Each end of two vacuum capacitors in our RF matching box hangs from an earthed carrier by an insulating support. That makes four in a box and 1,600 a year. A support holds about 7 N and stands up to 9 kV peak at 13.56 MHz.

Datum is the capacitor's axis. The carrier's underside is 45.1 mm above it, with M4 screws coming down at 22 mm to either side and reaching 8.2 mm below that face. The capacitor's end has M5 threads 17 mm above the axis and 17 mm to either side. A copper strap lies between capacitor and support; its upper edge is 25 mm above the axis. The strap's joint carries up to 60 A and must stay tight.

An 18 mm nose on the axis sticks out through the strap at the driven end, and a turning coupling begins 14.5 mm in front of the strap.

PTFE loses very little at 13.56 MHz, but it creeps under a clamped screw, and a joint with 60 A must not loosen. So no screw may squeeze it. The two 8 mm cross holes take brass sleeves as long as the block is thick, and the M5 screws clamp through these onto the strap. The two holes from above take M8 thread inserts, which the M4 screws pull against the carrier.

The block is sawn from PTFE stock, 60 x 35 x 12 mm, and drilled. At 12 mm it keeps 2 mm of wall on both sides of an insert, and stays 2.5 mm clear of the coupling. At 35 mm high it has 2.9 mm under the sleeves and ends 1.1 mm above the nose.

From the strap's edge to the carrier the surface path is 45.1 − 25 = 20.1 mm, or 9/20.1 = 0.45 kV per mm. Inside, about 9 mm of solid PTFE remains between the insert holes and the sleeves.

The part in OpenSCAD (millimetres):

```openscad
// Capacitor support. Inserts bear on the carrier and sleeves on the strap, so no screw clamps PTFE.
// The origin is the middle of the top face, at the carrier's underside, 45.1 mm above the capacitor's axis; z points up.

$fn = 96;

H = 200;
T = 1.9;  // the box's top sheet; the carrier hangs under it
CARRIER_T = 8;
CARRIER_Z = H - T - CARRIER_T;
AXIS_Z = 145;
CAP_HOLES = 34;
SUPPORT = [60, 35, 12];
SUPPORT_X = [-22, 22];
SUPPORT_TAP = 12;
SUPPORT_DRILL = 15;
SLEEVE_D = 8;
INSERT_D = 8;
CAP_X = [-CAP_HOLES / 2, CAP_HOLES / 2];
UPPER = AXIS_Z + CAP_HOLES / 2;
eps = 0.01;

module disc(d, z0, z1) {
    translate([0, 0, z0])
        cylinder(d = d, h = z1 - z0);
}

module slab(w, h, z0, z1) {
    translate([-w / 2, -h / 2, z0])
        cube([w, h, z1 - z0]);
}

wide = SUPPORT[0];
high = SUPPORT[1];
thick = SUPPORT[2];

difference() {
    slab(wide, thick, -high, 0);

    for (x = SUPPORT_X)
        translate([x, 0, 0]) {
            disc(INSERT_D, -SUPPORT_TAP, eps);
            disc(6.8, -SUPPORT_DRILL, eps);
        }

    for (x = CAP_X)
        translate([x, 0, UPPER - CARRIER_Z])
            rotate([90, 0, 0])
                disc(SLEEVE_D, -thick / 2 - eps, thick / 2 + eps);
}
```
